An expulsion fuse blows out its arc with gas boiled off the wall around it. That wall is your part. It stands upright, closed above and open below, and must serve for faults up to 7.1 kA.

Measured from its lower end, a glass-epoxy tube of 17.6 mm bore is wound over it, up to 249 mm. There it meets a bronze ferrule with an 11.3 mm hole. The fuse link comes in through that hole: a sheath 9 mm across and 130 mm long, then a bare stranded leader of up to 6.35 mm.

At the lower end the leader turns about 52° toward the hinge side. It stays taut there for years, at no more than 45 N. When the link melts, the leader must fly out downward without catching. Damp and frost reach the open end. Yearly need: 100,000, one per cutout.

Arc-quenching fibre is chosen because the arc's heat turns its surface into gas, which drives the arc out of the open end. The glass tube outside carries the pressure. The liner is wound as a plain tube, 17.55 mm outside, which leaves a film of resin under the glass.

The 12.7 mm bore clears the 9 mm sheath by 1.85 mm a side and keeps the wall close to the arc. It leaves 2.4 mm of fibre to burn away.

A square lower edge would dent the taut strands and could catch them on the way out. So a bell mouth of 6 mm radius is turned there, opening the bore to 16.7 mm. It guides the leader through 48° of its 52° turn, and at 45 N the leader presses on it with 2 × 45 × sin 26° = 39 N. An 8 mm radius with the same 2 mm flare would guide only 41°, and the wall has no room for much more flare: the rim is already down to 0.4 mm.

CAD program (build123d, mm):

```python
"""Liner."""

from math import sqrt
from build123d import *

TUBE_L = 249
LINER_D = 17.55
BORE_D = 12.7
BELL_R, BELL_FLARE = 6, 2  # the taut leader leaves the liner over a bell mouth
BELL_L = sqrt(BELL_R**2 - (BELL_R - BELL_FLARE) ** 2)
UP = (Align.CENTER, Align.CENTER, Align.MIN)


def ring(outer, inner, length):
    with BuildPart() as tube:
        Cylinder(outer / 2, length, align=UP)
        Hole(inner / 2)
    return tube.part


with BuildPart() as liner:
    add(ring(LINER_D, BORE_D, TUBE_L))
    with BuildSketch(Plane.XZ):
        with BuildLine():
            bell = RadiusArc((BORE_D / 2 + BELL_FLARE, 0), (BORE_D / 2, BELL_L), BELL_R)
            Polyline(bell @ 1, (0, BELL_L), (0, 0), bell @ 0)
        make_face()
    revolve(axis=Axis.Z, mode=Mode.SUBTRACT)

result = liner.part
```
